A lifting carriage is carried through two springs, so that it yields if something blocks it. Each spring needs a post on the carriage. Two per instrument makes 400 a year.

Zero is the carriage's top face. A 2 mm stainless yoke lies with its underside at 3.5 mm and has a 5.3 mm hole for each post, 34 mm apart. On the yoke stands a coil spring, 8.5 mm outside and 6.7 mm inside, which must be held at 18.5 mm length. When the carriage is blocked the yoke rises up to 4 mm along the post, then must stop dead. The carriage has a vertical M3 thread under the middle of each hole.

The spring pushes with 16 to 22 N. At the dead stop a post may see 100 N. The two posts also keep the yoke from turning under the motor's 0.4 N m. It runs dry.

One turned piece can guide the yoke, hold the spring and end the travel, so I step its diameter. The stem is 5 mm, with 0.15 mm play each side in the yoke's hole. At 9.5 mm, which is 4 mm above the resting yoke, it steps up to 6.4 mm. That shoulder stops the yoke and also guides the spring inside its 6.7 mm bore. The head, 9 mm across and 2 mm thick, begins at 24 mm and so sets the spring to 18.5 mm.

The shoulder's bearing area is π/4 x (6.4² - 5.3²) = 10 mm², so 100 N gives 10 MPa. The motor's torque puts 0.4 / 0.034 = 12 N sideways on each stem.

I choose brass because it slides dry on a stainless yoke without galling. It is turned from bar with a 3.2 mm bore for the screw, and the head is faced in a collet.

CAD program (build123d, mm):

```python
"""Relief sleeve. Keeps the yoke from turning and the spring at its length; its shoulder ends the yoke's travel."""

from build123d import *

NUT_FLANGE = 3.5
YOKE = (46, 22, 2)
RELIEF = 4
RELIEF_STEM = 5
RELIEF_GUIDE = 6.4
RELIEF_HEAD = (9, 2)
RELIEF_L = 18.5
RELIEF_H = NUT_FLANGE + YOKE[2] + RELIEF_L + RELIEF_HEAD[1]

stem, guide, head, stop, seat = RELIEF_STEM / 2, RELIEF_GUIDE / 2, RELIEF_HEAD[0] / 2, NUT_FLANGE + YOKE[2] + RELIEF, RELIEF_H - RELIEF_HEAD[1]
with BuildPart() as p:
    with BuildSketch(Plane.XZ):
        Polygon((1.6, 0), (stem - 0.3, 0), (stem, 0.3), (stem, stop), (guide, stop), (guide, seat), (head, seat), (head, RELIEF_H), (1.6, RELIEF_H), align=None)
    revolve(axis=Axis.Z)

result = p.part
```
